Two lengthwise members tie the bottom of an underwater vehicle's frame together; please design one that fits either side. Datum: stern (x) and keel line (z).

It runs at 125 mm from the centre plane, in notches 45.4 mm wide that end at z 57. Seven frames of 19 mm plate stand at x 1060, 1880, 2420, 2820, 3220, 3620 and 4350, and are screwed to it with M10. The bottom skin and its pads need the space below z 12; M6 screws come up at x 1170, 1560, 2050, 2360, 2620, 2940, 3100, 3420, 3700 and 4000. Tunnel brackets between the rails take M8 screws from outboard at x 1355, 1505, 4155 and 4305. On top lie sensor plates (M6 at x 1920, 2305, 3745, 4100) and ballast (M10 at x 1110 and 1280).

Hoisting bends it with about 1.35 kN m. On deck the vehicle stands on it. Sea water; six a year.

Screws arrive from below, above and the side, so a tube would need an insert at almost every one. A solid 45 mm square bar of 6061-T6 takes threads anywhere. It is sawn to 3,319 mm, then drilled and tapped in a jig, and painted.

In bending, 1.35 kN m on 45³/6 = 15,190 mm³ gives 89 MPa. Where a countersunk M10 hole leaves about 0.7 of the section, it would be 127 MPa, against a yield of 240.

The seven frame screws pass up through the bar with their heads sunk in its underside, so that the pads beneath lie flat. The bracket holes are countersunk on both flanks, although only the outboard side is used. That makes the rail the same for port and starboard, so the shop keeps one jig and cannot fit the wrong one. The ballast threads are 27 mm deep, as they hold a stack of steel plates.

The model, in CadQuery:

```python
"""Keel rail."""

import cadquery as cq

TAPER_X = 2820
PLATE = 19.05
HALF = PLATE / 2
STERN_FRAME, AFT_FRAME, BOW_FRAME = 1060, 1880, 4350
BAY = 400
MID_FRAMES = [TAPER_X + k * BAY for k in (-1, 0, 1, 2)]
FRAMES = [STERN_FRAME, AFT_FRAME, *MID_FRAMES, BOW_FRAME]
RAIL = 45
RAIL_X = (STERN_FRAME - HALF, BOW_FRAME + HALF)
RAIL_NOSE = 10
KEEL_SCREWS_X = (1170, 1560, 2050, 2360, 2620, 2940, 3100, 3420, 3700, 4000)
TRIM_L = 220
TRIM_EDGE = 25
TRIM_X = 1195
BRACKET_SCREW = 75
VERTICAL_X = (1430, 4230)
PAYLOAD_PLATE_X, NAVIGATION_PLATE_X = (1900, 2325), (3725, 4120)
PITCH = {6: 1, 10: 1.5}
CLEARANCE = {8: 9, 10: 11}
SUNK_HEAD = 2.24  # ISO 10642
SIDES = (-1, 1)


def on_face(body, face, stations):
    """Points on the middle line of a long face of the rail."""
    turn = -1 if face == ">Y" else 1  # that face's workplane has its x axis toward the stern
    return body.faces(face).workplane(origin=(0, 0, 0)).pushPoints([(turn * x, 0) for x in stations])


def sunk(body, face, stations, size):
    return on_face(body, face, stations).cskHole(CLEARANCE[size], SUNK_HEAD * size, 90)


def tapped(body, face, stations, size, depth):
    r = round(size - PITCH[size], 1) / 2
    deep = depth + 2.5 * PITCH[size]
    cutter = (
        cq.Workplane("XZ")
        .polyline([(0, 2), (size / 2, 2), (size / 2, -depth), (r, -depth), (r, -deep), (0, -deep - 0.6 * r)])
        .close()
        .revolve(360, (0, 0, 0), (0, 1, 0))
        .val()
    )
    return on_face(body, face, stations).cutEach(lambda loc: cutter.moved(loc))


bar = (
    cq.Workplane("YZ", origin=(RAIL_X[0], 0, 0))
    .rect(RAIL, RAIL)
    .extrude(RAIL_X[1] - RAIL_X[0] + RAIL_NOSE)
)

# the frames' screws and the keel hatches' threads
bar = sunk(bar, "<Z", FRAMES, 10)
bar = tapped(bar, "<Z", KEEL_SCREWS_X, 6, 16)

# a rail serves either side, so the brackets' holes are sunk on both flanks
bracket_x = [x + side * BRACKET_SCREW for x in VERTICAL_X for side in SIDES]
for flank in ("<Y", ">Y"):
    bar = sunk(bar, flank, bracket_x, 8)

# the sensor plates and the stern trim lie on the rail
plate_x = [x for ends in (PAYLOAD_PLATE_X, NAVIGATION_PLATE_X) for x in (ends[0] + 20, ends[1] - 20)]
bar = tapped(bar, ">Z", plate_x, 6, 14)
bar = tapped(bar, ">Z", [TRIM_X + side * (TRIM_L / 2 - TRIM_EDGE) for side in SIDES], 10, 27)

result = bar
```
